This panel closes the left end of the wooden box at the toe end of an organ pedalboard. It ties the box's floor and back together, locates the front, which must lift out for service, and helps to carry the lid. Positions count from the outer face of the front panel and from the panel's own lower edge.

- Front and back panels: outer faces at 0 and 177 mm. Each covers this panel's edge with a 4 mm lip, in a rebate 12 mm wide.
- Floor: 15 mm thick, flush with the lower edge. Its end stops 6 mm short of this panel's outer face.
- Lid: rests 98 mm above the lower edge. A 5 mm hole runs down through it, 126 mm back and 6 mm in from this panel's outer face, and needs a matching hole in the upper edge.
- An M5 screw passes through from outside, 58 mm back and 78 mm up, to hold a lid fixing.
- Load: 300 N down from the lid or the floor.
- Dry rooms; the outer face is on show.
- 400 a year.

The rebates in the front and back panels settle the outline: 169 mm between the lips, 98 mm high and 12 mm thick. Veneered plywood suits it, because it keeps its size across the panel as the humidity changes and its face matches the rest of the box. It is routed in one set-up with the inner face up.

The floor sits in a rebate 15 mm high and 6 mm deep, open at the lower edge. A closed groove would need wood below the floor, which has to lie flush. The rebate runs the full length, so the cutter goes straight through and leaves no corners to square. Half the thickness remains outside it. Even if that 6 mm strip carried the whole 300 N, the stress would be only 0.3 MPa (300 / (169 x 6)).

One 5.5 mm hole gives the M5 screw clearance. A plain upper edge would leave the lid's 5 mm hole without a mate, so that edge has a 5 mm hole, 20 mm deep, 126 mm back and 6 mm in from the outer face. It leaves 3.5 mm of wood on each side, and is bored in a second set-up. Both upright edges stay plain, so the front panel can sit dry in its place and come away.

The part in CadQuery (millimetres):

```python
"""Toe end left.

The outer face lies on z = 0 and the lower edge on y = 0. x runs toward the back from the
middle of the panel, which is 88.5 mm behind the front panel's outer face.
DEPTH, TOE_Y, TOE_END_SCREW and END_HOLE_Y count from the heel edge of the whole pedalboard.
"""

import cadquery as cq

DEPTH = 940
TOE_D = 185
WALL_H = 98
PANEL = 12
OVERHANG = 4
LIP, HOUSING = 4, 6  # corner and floor rebates
TOE_FLOOR = 15
TOE_Y = DEPTH - TOE_D / 2
TOE_END_SCREW = 817
ANGLE_DOWN = 20
END_HOLE_D, END_HOLE_Y, END_HOLE_DEPTH = 5, 885, 20  # in the upper edge, under the lid's hole

screw = TOE_END_SCREW - TOE_Y
end_hole = END_HOLE_Y - TOE_Y

half = TOE_D / 2 - OVERHANG - LIP

floor_rebate = cq.Workplane("XY", origin=(0, 0, PANEL - HOUSING)).box(
    2 * half, TOE_FLOOR, HOUSING, centered=(True, False, False)
)

result = (
    cq.Workplane("XY")
    .box(2 * half, WALL_H, PANEL, centered=(True, False, False))
    .cut(floor_rebate)
    .faces(">Z")
    .workplane(origin=(0, 0, PANEL))
    .pushPoints([(screw, WALL_H - ANGLE_DOWN)])
    .hole(5.5)
    .faces(">Y")
    .workplane(origin=(end_hole, WALL_H, PANEL / 2))
    .hole(END_HOLE_D, END_HOLE_DEPTH)
)
```
